- Front half of a robot vacuum's side wall. It yields when it hits something and trips two light gates.
- Datum: x from the centreline, y rearward from the body's centre, z above the floor; mm.
- Travel: 4 rearward, 0.9° of yaw. Impact: 0.14 J.
- Body behind it: round wall of radius 154.5 at z 23 and 153.7 at z 69, open up to z 36 within x ±66 and up to z 57 from y −88 to −32; side panels start at y 3 (at z 70).
- Below: a foot strip with its flat at z 20.2. Its four posts end at z 23.25, at (±41, −139) and (±147.5, −40), each with a 2.2 tapping screw.
- Return springs, 6 outside and 5.2 inside: x ±58, z 29.5, front ends at y −145.5.
- Light beams: x ±44.5, y −124.7, z 25 to 31, to be broken after 0.8 of travel.
- It carries a 1.5 thick infrared band, 37 high, centred at z 45.8, and a 50 × 17.5 sensor surround at z 61.5. Sensors look out through both.
- Visible, glossy; 30,000 a year.

The bumper has to carry trim outside and all its working features inside, so I mould it in one piece of glossy ABS, drawn toward the nose. A slide from below forms the soles and screw holes.

The wall is 3.6 mm thick. Band and surround sit in recesses 2.56 mm deep, and that leaves 1.0 mm behind them. The cost is slower cooling and a risk of sink marks. Windows behind the band let the infrared through.

Four tongues rest on the strip's posts at z 23.25, with pilot holes through their 5.4 mm. A 4.4 mm peg centres each spring. Each flag ends at y −125.5, 0.8 mm ahead of its beam.

The rear edges stand at y −3, so the gap to the side panels is 6 mm and 2 mm remain at full straight travel. A thin lap covers 1.8 mm of it; a hit that also yaws the bumper ends early, on the lap.

CAD program (CadQuery, mm):

```python
"""Bumper."""

import math
import cadquery as cq

SIDES = (1, -1)  # left, right
DRAFT = 0.6  # degrees, on every hidden wall
PLAY = 0.25  # between mouldings that move or only meet
LEAD = 0.4  # lead-in chamfers
GLUE = 0.06  # film of adhesive
SCREW, SMALL_SCREW = 2.9, 2.2  # ISO 1478 tapping threads
PILOT = {SCREW: 2.5, SMALL_SCREW: 1.9}
HEIGHT = 76
BEVEL_Z = 70
LEAN = 1.5  # the side wall flares toward the floor
RIM_IN, RIM_OUT = 151.5, 154
PLATE_T = 3
PLATE_Z = HEIGHT - PLATE_T
GAP_Y, GAP_LEAN = 3, 3  # half the gap behind the bumper, and its slant
FLOOR_Z = 12
LEDGE_TOP = 23
BUMPER_Y = -2
BUMPER_R = 159.7
BUMPER_BEVEL_Z = 69
BUMPER_Z = 20.2
BUMPER_WALL = 3.6
BAND_Z, BAND_HALF, BAND_END_Y, BAND_SINK, BAND_T, SCOOP = 45.8, 18.7, -23.5, 1, 1.5, 8.5
DIP_Z, DIP_FLAT, DIP_END = 48.5, 20, 49
EYE_Z, EYE_L, EYE_H, EYE_RECESS_L, EYE_RECESS_H, PUPIL_L, PUPIL_H = 61.5, 50, 17.5, 60, 22, 18.5, 10
BROW = [(0, 73.8), (5, 73.8), (9, 73.6), (12, 72), (15, 69.6), (18, 68)]  # angle from the nose, height of the bevel's foot
LAP_Z, LAP_TOP, LAP_L = 27, 67.5, 1.8  # the thin lap at each end of the bumper, short enough for the stroke
GUIDES = [(41, -139), (147.5, -40)]  # posts of the strip that run in the chassis
TONGUE_W = 9
TONGUE_T = 5.4
TONGUE_Z = LEDGE_TOP + PLAY
BUMP_SPRING_X, BUMP_SPRING_Z, BUMP_SPRING_Y, BUMP_SPRING_L, BUMP_SPRING_D = 58, 29.5, -128, 17.5, 6
GATE, BEAM, TRIP = (44.5, -118.5), 6.2, 0.8  # screw of a bumper light gate, its beam ahead of that, and the travel that breaks it
FLAG_END = GATE[1] - BEAM - TRIP


def sin(angle):
    return math.sin(math.radians(angle))


def cos(angle):
    return math.cos(math.radians(angle))


def tan(angle):
    return math.tan(math.radians(angle))


def polar(length, angle, start=(0, 0)):
    return start[0] + length * cos(angle), start[1] + length * sin(angle)


def turned(*profile):
    """Revolves a profile of (radius, z) about Z."""
    return cq.Workplane("XZ").polyline(list(profile)).close().revolve(360, (0, 0, 0), (0, 1, 0))


def flare(radius, z):
    """The radius at height z of a wall that has this radius at the bevel."""
    return radius + (BEVEL_Z - z) * tan(LEAN)


def on_bumper_axis(body):
    return body.rotate((0, 0, 0), (0, 0, 1), 90).translate((0, BUMPER_Y, 0))


def gap_side(y, corner=0):
    """All ahead of the slanted gap, which passes y at the bevel."""
    at = lambda z: (y - (BEVEL_Z - z) * tan(GAP_LEAN), z)
    top = HEIGHT + 0.3
    body = cq.Workplane("YZ", origin=(-200, 0, 0)).polyline([at(0), at(top), (-200, top), (-200, 0)]).close().extrude(400)
    if corner:
        body = body.edges(cq.selectors.NearestToPointSelector((0, *at(top)))).fillet(corner)
    return body


def bumper_skin(depth=0.0):
    """All that lies inside a flared side wall."""
    r, top = BUMPER_R - depth, HEIGHT + 4
    return on_bumper_axis(turned((0, 0), (flare(r, 0), 0), (flare(r, top), top), (0, top)))


def on_bumper(across, z, depth, side=0):
    """The point on the bumper's wall at x = across, or for a side at y = across."""
    r = flare(BUMPER_R - depth, z)
    if side:
        return side * math.sqrt(r**2 - (across - BUMPER_Y) ** 2), across, z
    return across, BUMPER_Y - math.sqrt(r**2 - across**2), z


def ruled(*rings):
    """A solid ruled through closed splines."""
    parameters = list(range(len(rings[0]) + 1))
    wires = [
        cq.Wire.assembleEdges([cq.Edge.makeSpline([cq.Vector(*q) for q in ring], periodic=True, parameters=parameters)])
        for ring in rings
    ]
    return cq.Workplane(obj=cq.Solid.makeLoft(wires, True))


def oval_points(length, height):
    flat = (length - height) / 2
    half = [*[polar(height / 2, a, (flat, 0)) for a in range(-90, 91, 15)], *[(flat * k, height / 2) for k in (0.85, 0.6, 0.3, 0, -0.3, -0.6, -0.85)]]
    return half + [(-x, -z) for x, z in half]


def band_zone():
    """All that lies within the band's outline: round ends, and a dip under the sensor."""
    centre, rise = BAND_END_Y - BAND_HALF, 130 * tan(DRAFT)
    near, far = (centre, BAND_Z), (centre - 130, BAND_Z)
    turn = math.degrees(math.acos(rise / 130))
    zone = (
        cq.Workplane("YZ", origin=(-170, 0, 0))
        .moveTo(*polar(BAND_HALF, -turn, near))
        .threePointArc(polar(BAND_HALF, 0, near), polar(BAND_HALF, turn, near))
        .lineTo(*polar(BAND_HALF + rise, turn, far))
        .lineTo(*polar(BAND_HALF + rise, -turn, far))
        .close()
        .extrude(340)
    )
    top, low = BAND_Z + BAND_HALF + rise + 0.3, DIP_Z
    dip = (
        cq.Workplane("XZ")
        .moveTo(-DIP_END, top)
        .bezier([(15 - DIP_END, top), (-DIP_FLAT - 14, low), (-DIP_FLAT, low)], includeCurrent=True)
        .lineTo(DIP_FLAT, low)
        .bezier([(DIP_FLAT + 14, low), (DIP_END - 15, top), (DIP_END, top)], includeCurrent=True)
        .lineTo(DIP_END, HEIGHT)
        .lineTo(-DIP_END, HEIGHT)
        .close()
        .extrude(200)
    )
    return zone.cut(dip)


def bumper_recesses():
    """The seats of the band and the sensor surround, each with its scooped rim."""
    outer, inner = oval_points(EYE_RECESS_L + 1, EYE_RECESS_H + 0.5), oval_points(EYE_L + PLAY, EYE_H + PLAY)
    centre, turns = BAND_END_Y - BAND_HALF, range(0, 360, 15)
    eye = ruled(
        [(x, -170, EYE_Z + z) for x, z in outer],
        [on_bumper(x, EYE_Z + z, -0.1) for x, z in outer],
        [on_bumper(x, EYE_Z + z, BAND_SINK) for x, z in inner],
        [(x, -150, EYE_Z + z) for x, z in inner],
    )
    seat = band_zone().union(eye).cut(bumper_skin(BAND_SINK + BAND_T + GLUE))
    wide = [polar(BAND_HALF + 2.2, a, (centre + SCOOP - 1.4, BAND_Z)) for a in turns]
    tight = [polar(BAND_HALF - 0.6, a, (centre - 1, BAND_Z)) for a in turns]
    scoop = ruled(
        [(170, y, z) for y, z in wide],
        [on_bumper(y, z, -0.1, 1) for y, z in wide],
        [on_bumper(y, z, BAND_SINK + 0.2, 1) for y, z in tight],
        [(140, y, z) for y, z in tight],
    ).cut(bumper_skin(BAND_SINK + 0.6))
    return [seat, scoop, scoop.mirror("YZ")]


def brow():
    """The wall rises into the bevel above the sensor."""
    start = (RIM_OUT - 0.5, HEIGHT - 0.8)
    sections = []
    for angle, z in sorted({(s * a, z) for a, z in BROW for s in SIDES}):
        profile = [
            start,
            (BUMPER_R + 0.6, z - 0.6 * (start[1] - z) / (BUMPER_R - start[0])),
            (BUMPER_R + 0.6, 66.5),
            (BUMPER_R - 1.5, 66.5),
            (start[0], HEIGHT - 1.5),
        ]
        points = [cq.Vector(r * sin(angle), BUMPER_Y - r * cos(angle), h) for r, h in profile]
        sections.append(cq.Wire.makePolygon(points, close=True))
    return cq.Workplane(obj=cq.Solid.makeLoft(sections)).intersect(bumper_skin())


def prongs(x, z, width, height, y0, y1):
    """A bar on each side from y0 back to y1; it narrows toward y1."""
    return (
        cq.Workplane("ZX", origin=(0, y0, 0))
        .pushPoints([(z, s * x) for s in SIDES])
        .rect(height, width)
        .extrude(y1 - y0, taper=DRAFT)
    )


def bumper_fittings():
    """Tongues, flags and spring pegs inside the bumper"""
    (front_x, front_y), (side_x, side_y) = GUIDES
    seat = BUMP_SPRING_Y - BUMP_SPRING_L
    body = (
        prongs(front_x, TONGUE_Z, TONGUE_W + 0.4, 2 * TONGUE_T + 0.4, -160, front_y + 3.5)
        .union(prongs(side_x + 4, TONGUE_Z, TONGUE_W + 5, 2 * TONGUE_T + 0.8, -80, side_y + 3.5))
        .union(prongs(GATE[0], TONGUE_Z + 5.5, 1.9, 6, -160, FLAG_END))
    )
    base_r, pin_r = (BUMP_SPRING_D + 1.5) / 2, (BUMP_SPRING_D - 1.6) / 2
    tip_r = pin_r - 6 * tan(DRAFT)
    for s in SIDES:
        peg = (
            cq.Workplane("XY", origin=(s * BUMP_SPRING_X, 0, BUMP_SPRING_Z))
            .polyline([
                (0, -161),
                (base_r, -161),
                (base_r - (seat + 161) * tan(DRAFT), seat),
                (pin_r, seat),
                (tip_r, seat + 6 - LEAD),
                (tip_r - LEAD, seat + 6),
                (0, seat + 6),
            ])
            .close()
            .revolve(360, (0, 0, 0), (0, 1, 0))
        )
        body = body.union(peg)
    below = cq.Workplane("XY", origin=(0, 0, FLOOR_Z)).rect(340, 340).extrude(TONGUE_Z - FLOOR_Z)
    return body.cut(below).intersect(bumper_skin(BUMPER_WALL - 0.5))


def make_bumper():
    inner = BUMPER_R - BUMPER_WALL
    body = on_bumper_axis(turned(
        (flare(BUMPER_R, BUMPER_Z), BUMPER_Z),
        (flare(BUMPER_R, BUMPER_BEVEL_Z), BUMPER_BEVEL_Z),
        (RIM_OUT, HEIGHT),
        (RIM_IN + 0.8, HEIGHT - 0.2),
        (RIM_IN + 0.3, HEIGHT - 0.7),
        (RIM_IN + 0.3, PLATE_Z + 0.9),
        (RIM_IN + 1.3, PLATE_Z + 0.6),
        (flare(inner, 69.2), 69.2),
        (flare(inner, BUMPER_Z), BUMPER_Z),
    ))
    body = body.intersect(gap_side(-GAP_Y, corner=3)).union(brow())

    lap_profile = [(inner + 0.3, LAP_Z), (inner + 0.3, LAP_TOP), (inner + 2.1, LAP_TOP), (inner + 2.1, LAP_Z)]
    lap = (
        cq.Workplane("ZX", origin=(0, -GAP_Y - 3, 0))
        .polyline([(z, flare(r, z)) for r, z in lap_profile])
        .close()
        .extrude(GAP_Y + 3, taper=DRAFT)
        .intersect(gap_side(LAP_L - GAP_Y))
    )
    body = body.union(lap).union(lap.mirror("YZ"))

    for recess in bumper_recesses():
        body = body.cut(recess)

    pupil = cq.Workplane("XZ", origin=(0, -100, EYE_Z)).slot2D(PUPIL_L + 6, PUPIL_H + 2).extrude(70)
    body = body.cut(pupil)
    windows = [(-18, 18, 36, 46, 2)] + [(s * x0, s * x1, 35, 58, 3) for s in SIDES for x0, x1 in ((52, 84), (90, 116), (122, 143))]
    for x0, x1, z0, z1, r in windows:
        window = (
            cq.Workplane("XZ", origin=((x0 + x1) / 2, -40, (z0 + z1) / 2))
            .rect(abs(x1 - x0), z1 - z0)
            .extrude(130)
            .edges("|Y")
            .fillet(r)
        )
        body = body.cut(window)  # infrared windows behind the band

    body = body.union(bumper_fittings())

    r, depth, lead = PILOT[SMALL_SCREW] / 2, TONGUE_T + 0.2, 0.3
    bore = turned(
        (0, TONGUE_Z),
        (r + lead, TONGUE_Z),
        (r, TONGUE_Z + lead),
        (r - depth * tan(DRAFT), TONGUE_Z + depth),
        (0, TONGUE_Z + depth),
    )
    for s in SIDES:
        for x, y in GUIDES:
            body = body.cut(bore.translate((s * x, y, 0)))
    return body


result = make_bumper()
```
